This piece turns a microphone clip on the output shaft of a small gearbox. Heights count from the gearbox's face: the 8 mm shaft ends at 20 mm and has a flat 1 mm deep from 5 mm up, a 22 mm pilot stands 2 mm high with a circlip just above it, and two 5.5 mm screw heads, centred 14 mm from the axis, reach 5.3 mm. A fixed Hall sensor, 13 mm from the axis and 10 mm up, must detect one heading per turn. On top go a lock ring 5 mm high and a clip with a female thread of 15.875 mm by 0.941 mm pitch. The load is 22 N downward, or 9 N sideways 60 mm above the piece's tip, with up to 0.9 N m of torque. Yearly need: 500.

Every main surface is round about the shaft, so this is a turned piece, in 6061-T6 left bare.

It starts 3 mm above the gearbox's face, clear of pilot and circlip. A neck 13 mm across and 4 mm long puts the hub's underside at 7 mm, 1.7 mm over the screw heads. The hub is 23.5 mm across, 6 mm high and knurled, and passes the sensor at 1.25 mm.

- **Drive:** an 8 mm bore, 17 mm deep, with an M3 set screw on the shaft's flat.
- **Sensing:** a pocket 3.1 mm wide and 2.2 mm deep in the hub's rim takes a 3 x 2 mm magnet. Its middle is 10 mm up, level with the sensor, and a quarter turn from the set screw.
- **Thread:** the stud rises 12 mm above the hub, with a 14.5 mm relief at the foot. With the lock ring down, 7 mm is left for the clip.

Even if the neck took all the sideways bending, it would see 9 x 82 / 185 = 4 MPa.

The model, in CadQuery:

```python
"""Stud. z = 0 is its lower end, 3 mm above the gearbox's face; GEARBOX_FACE and STUD_Z count from the face of the gearbox's motor."""

import cadquery as cq

SEAT_LEAD = 0.3
PILOT = 2
FLANGE = 5
RING_LENGTH = 16
CAP_LENGTH = 7.5
GEARBOX_FACE = FLANGE + RING_LENGTH + CAP_LENGTH
OUTPUT_D = 8
OUTPUT_LENGTH = 20
MIC_THREAD = 15.875
STUD_Z = GEARBOX_FACE + PILOT + 1
STUD_NECK_D, STUD_NECK = 13, 4
STUD_HUB_D, STUD_HUB = 23.5, 6
STUD_LENGTH = 22
STUD_RELIEF_D, STUD_RELIEF = 14.5, 1.5
STUD_BORE = GEARBOX_FACE + OUTPUT_LENGTH - STUD_Z
STUD_HOLES_Z = STUD_NECK + STUD_HUB / 2
MAGNET_POCKET = (3.1, 2.2)
HUB_KNURL = 72
KNURL_DEPTH = 0.25

shoulder = STUD_NECK + STUD_HUB
lead = (MIC_THREAD - STUD_RELIEF_D) / 2
stud = (
    cq.Workplane("XZ")
    .polyline([
        (OUTPUT_D / 2 + SEAT_LEAD, 0), (STUD_NECK_D / 2, 0), (STUD_NECK_D / 2, STUD_NECK), (STUD_HUB_D / 2, STUD_NECK), (STUD_HUB_D / 2, shoulder),
        (STUD_RELIEF_D / 2, shoulder), (STUD_RELIEF_D / 2, shoulder + STUD_RELIEF), (MIC_THREAD / 2, shoulder + STUD_RELIEF),
        (MIC_THREAD / 2, STUD_LENGTH - lead), (MIC_THREAD / 2 - lead, STUD_LENGTH), (0, STUD_LENGTH), (0, STUD_BORE), (OUTPUT_D / 2, STUD_BORE),
        (OUTPUT_D / 2, SEAT_LEAD),
    ])
    .close()
    .revolve(360, (0, 0, 0), (0, 1, 0))
)
knurl = (
    cq.Workplane("XY", origin=(0, 0, STUD_NECK))
    .polarArray(STUD_HUB_D / 2, 0, 360, HUB_KNURL)
    .polygon(4, 2 * KNURL_DEPTH)
    .extrude(STUD_HUB)
)
# M3 set screw, on the shaft's flat
set_screw = cq.Workplane("YZ", origin=(STUD_HUB_D / 2, 0, STUD_HOLES_Z)).circle(3 / 2).extrude(-STUD_HUB_D / 2)
magnet = cq.Workplane("XZ", origin=(0, STUD_HUB_D / 2, STUD_HOLES_Z)).circle(MAGNET_POCKET[0] / 2).extrude(MAGNET_POCKET[1])

result = stud.cut(knurl).cut(set_screw).cut(magnet)
```
